- Joins the motor, pinion and guides of a gantry's vertical slide.
- Datum: the slide's centre, on the plane of the four guide faces. Heights are forward of that plane.
- Guides: M4 threads on 45 mm across x 47 mm along.
- Pinion axis: crosswise, 3.3 mm high. Teeth 16.6 mm across.
- Motor: NEMA 17, face 27 mm to one side; 42.3 mm square, pilot 22 x 2 mm, M3 holes on a 31 mm square.
- Pinion's end bearing: 11 mm across, 9 to 14 mm to the other side.
- Slide: square tracks 12.5 to 17.5 mm off centre, 4 mm behind the plane. Guides leave 38 mm free along the slide.
- Home switch, 22 x 8 x 5.5 mm, senses a flag 0.7 mm behind the plane, 6.5 mm off centre, away from the motor. Its two M2 screws are 21 and 28 mm down the slide from the datum.
- A key must reach the pinion's first set screw, 7 mm toward the motor. The second, at 19 mm, is tightened before the motor goes in.
- Load: 70 N along the slide, 25 N forward.
- 500 a year; three-axis milling machines.

Alignment between motor and end bearing matters most. I mill the housing from one aluminium block, so the pilot bore (22.05 mm), pinion room (18 mm) and bearing seat (11.01 mm) are all cut from the motor side on one axis. The seat is 1 mm deeper than the bearing, which can then find its own place endwise.

The body is 54 x 76 x 24 mm and covers the guides. The axis lies only 3.3 mm above their faces, so two parts must reach behind the plane:

- A cheek 8 mm thick backs the lower half of the motor and takes two of its screws. At 37.4 mm long it fits between the guides, and it clears the track by 1.5 mm.
- A small boss closes the bearing seat with 1.2 mm of wall, 0.6 mm clear of the track.

The upper motor screws pass through from the far side in deep counterbores. One groove takes the switch flush, and a slot lets the key in. Four set-ups on a three-axis machine reach everything. Black anodising finishes it. The bearing seat is plugged meanwhile, as a film of 10 µm would narrow it by about 0.01 mm and take up the bearing's play.

CAD program (build123d, mm):

```python
"""Z housing. x points to the motor, y forward from the slide's back, z up the slide; the guide faces lie at y = 14."""

from dataclasses import dataclass
from build123d import *

LEFT = (-1, 0, 0)
RIGHT = (1, 0, 0)
DOWN = (0, -1, 0)
UP = (0, 1, 0)
BOTH = (1, -1)
STANDING = (Align.CENTER, Align.CENTER, Align.MIN)
PITCH = {2: 0.4, 2.5: 0.45, 3: 0.5, 4: 0.7, 5: 0.8, 6: 1.0, 12: 1.0}
CLEAR = {3: 3.4, 4: 4.5, 5: 5.5, 6: 6.6}


@dataclass(frozen=True)
class Guide:
    """Sizes of a bearing housing, measured from the middle of its track."""
    length: float
    inner: float
    outer: float
    top: float
    bottom: float
    bore: float
    thread: int
    hole_out: float
    hole_pitch: float


SQUARE = Guide(length=19, inner=6, outer=12, top=6.5, bottom=6, bore=9.5, thread=4, hole_out=7.5, hole_pitch=10)
NEMA17_HOLES = 31
NEMA17_PILOT = 22
Z_TRACK = 15
Z_TRACK_H = 7.5
Z_HOUSING_W, Z_HOUSING_L, Z_HOUSING_T, Z_SEAM_DEPTH = 54, 76, 24, 0.4
Z_SEAT = Z_TRACK_H + SQUARE.top
Z_FRONT = Z_SEAT + Z_HOUSING_T
Z_GUIDE_AT = (Z_HOUSING_L - SQUARE.length) / 2
Z_HOLE_OUT = Z_TRACK + SQUARE.hole_out
CHEEK_T, CHEEK_L, CHEEK_BACK = 8, 37.4, -4
PINION_ROOM_D = 18
Z_BEARING_W = 5
JOURNAL_AT = 9
Z_BEARING_SEAT, Z_BEARING_FLOAT, BOSS_T, BOSS_L, BOSS_BACK = 11.01, 1, 8, 14, 10.6
MODULE = 1
PINION_TEETH = 14
PINION_SHIFT = 0.3
RACK_W = 8
RACK_FLOOR = 3
RACK_LINE = RACK_FLOOR + RACK_W - MODULE
PINION_H = RACK_LINE + MODULE * (PINION_TEETH / 2 + PINION_SHIFT)
KEY_SLOT_AT, KEY_SLOT_W, KEY_SLOT_DEPTH = 5, 8, 14
FLAG_OUT = -6.5
Z_SWITCH_AT = -21
Z_SWITCH_HOLES = (0, 7)
SWITCH_GROOVE_W = 8.4
SWITCH_GROOVE_END = -10.5
EDGE = 0.5
SWITCH_T = 5.5


@dataclass(frozen=True)
class Holes:
    """Like holes: their mouths and direction, diameter, depth, and counterbore (diameter, depth) or countersink."""
    name: str
    at: list
    way: tuple
    d: float
    depth: float
    through: bool = True
    tapped: bool = False
    reamed: bool = False
    sink: tuple = None
    cone: float = 0

    @property
    def core(self):
        return self.d - PITCH[self.d]

    @property
    def core_depth(self):
        return self.depth + 3 * PITCH[self.d]

    def seats(self):
        """Where the screws of these holes bear."""
        return [facing(Vector(p) + Vector(self.way) * (self.sink[1] if self.sink else 0), -Vector(self.way)) for p in self.at]


def facing(point, way):
    return Plane(point, z_dir=way).location


def corners(x, y, z):
    return [(i * x, y, k * z) for i in BOTH for k in BOTH]


def drill(*groups):
    """Cuts the holes into the piece that is being built."""
    for h in groups:
        with Locations(*[facing(p, h.way) for p in h.at]):
            Cylinder(h.d / 2, h.depth, align=STANDING, mode=Mode.SUBTRACT)
            if h.tapped and not h.through:
                Cylinder(h.core / 2, h.core_depth, align=STANDING, mode=Mode.SUBTRACT)
            if h.reamed and not h.through:
                with Locations((0, 0, h.depth)):  # the drill's point
                    Cone(h.d / 2 - 0.1, 0, 0.3 * h.d, align=STANDING, mode=Mode.SUBTRACT)
            if h.sink:
                Cylinder(h.sink[0] / 2, h.sink[1], align=STANDING, mode=Mode.SUBTRACT)
            if h.cone:
                Cone(h.cone / 2, h.d / 2, (h.cone - h.d) / 2, align=STANDING, mode=Mode.SUBTRACT)


def field(x0, x1, y0, y1, radius=0, mode=Mode.ADD):
    """A rectangle between limits, in the sketch that is being drawn."""
    with Locations(((x0 + x1) / 2, (y0 + y1) / 2)):
        if radius:
            RectangleRounded(abs(x1 - x0), abs(y1 - y0), radius, mode=mode)
        else:
            Rectangle(abs(x1 - x0), abs(y1 - y0), mode=mode)


def outline(*points, mode=Mode.ADD):
    """A polygon through the points, whichever way round they run."""
    area = sum(a[0] * b[1] - b[0] * a[1] for a, b in zip(points, points[1:] + points[:1]))
    Polygon(*(points if area > 0 else points[::-1]), align=None, mode=mode)


def level(y):
    """The plane at height y; its sketch axes are the part's z and x."""
    return Plane.ZX.offset(y)


def vee(x, top, depth, mode=Mode.ADD):
    """The section of a V-groove, in the sketch that is being drawn."""
    outline((x - depth, top), (x, top - depth), (x + depth, top), mode=mode)


CHEEK_AT = Z_HOUSING_W / 2 - CHEEK_T
Z_PILOT_D, Z_PILOT_DEPTH = NEMA17_PILOT + 0.05, 2.5  # NEMA 17 pilot
Z_GUIDE_SCREWS = Holes("guide screws", corners(Z_HOLE_OUT, Z_FRONT, Z_GUIDE_AT - SQUARE.hole_pitch / 2), DOWN, CLEAR[4], Z_HOUSING_T, sink=(7.5, 4.2))
Z_LONG_SCREWS = Holes("long motor screws", [(-Z_HOUSING_W / 2, PINION_H + NEMA17_HOLES / 2, s * NEMA17_HOLES / 2) for s in BOTH], RIGHT, CLEAR[3], Z_HOUSING_W, sink=(6, 27.8))
Z_CHEEK_SCREWS = Holes("short motor screws", [(CHEEK_AT, PINION_H - NEMA17_HOLES / 2, s * NEMA17_HOLES / 2) for s in BOTH], RIGHT, CLEAR[3], CHEEK_T)
PINION_ROOM = Holes("pinion room", [(Z_HOUSING_W / 2, PINION_H, 0)], LEFT, PINION_ROOM_D, Z_HOUSING_W / 2 + JOURNAL_AT, through=False)
Z_BEARING_ROOM = Holes("bearing seat", [(-JOURNAL_AT, PINION_H, 0)], LEFT, Z_BEARING_SEAT, Z_BEARING_W + Z_BEARING_FLOAT, through=False, cone=Z_BEARING_SEAT + 0.6)
Z_SWITCH_THREADS = Holes("switch threads", [(FLAG_OUT, Z_SEAT + SWITCH_T, Z_SWITCH_AT - x) for x in Z_SWITCH_HOLES], UP, 2, 5.5, through=False, tapped=True)

with BuildPart() as housing:
    with BuildSketch(level(Z_SEAT)):
        RectangleRounded(Z_HOUSING_L, Z_HOUSING_W, 1)
    extrude(amount=Z_HOUSING_T)
    chamfer(housing.edges().group_by(Axis.Y)[-1], EDGE)
    with BuildSketch(level(CHEEK_BACK)):  # cheek for the motor's rear screws
        field(-CHEEK_L / 2, CHEEK_L / 2, CHEEK_AT, Z_HOUSING_W / 2)
    extrude(amount=Z_SEAT - CHEEK_BACK)
    with BuildSketch(level(BOSS_BACK)):  # boss round the pinion's bearing
        field(-BOSS_L / 2, BOSS_L / 2, -JOURNAL_AT - BOSS_T, -JOURNAL_AT, 1)
    extrude(amount=Z_SEAT - BOSS_BACK)
    with BuildSketch(level(Z_SEAT)):  # way for the key to the set screw
        with Locations((Z_HOUSING_L / 4, KEY_SLOT_AT)):
            SlotCenterToCenter(Z_HOUSING_L / 2, KEY_SLOT_W)
    extrude(amount=KEY_SLOT_DEPTH, mode=Mode.SUBTRACT)
    with BuildSketch(level(Z_SEAT)):  # the switch lies flush in this groove, its face clear of bearing housing and pinion
        with Locations((SWITCH_GROOVE_END - Z_HOUSING_L / 2, FLAG_OUT)):
            SlotCenterToCenter(Z_HOUSING_L, SWITCH_GROOVE_W)
    extrude(amount=SWITCH_T, mode=Mode.SUBTRACT)
    with BuildSketch():
        vee(0, Z_FRONT, Z_SEAM_DEPTH)
    extrude(amount=Z_HOUSING_L / 2, both=True, mode=Mode.SUBTRACT)
    drill(Holes("pilot", PINION_ROOM.at, LEFT, Z_PILOT_D, Z_PILOT_DEPTH, cone=Z_PILOT_D + 2 * EDGE))
    drill(PINION_ROOM, Z_BEARING_ROOM, Z_GUIDE_SCREWS, Z_LONG_SCREWS, Z_CHEEK_SCREWS, Z_SWITCH_THREADS)

result = housing.part
```
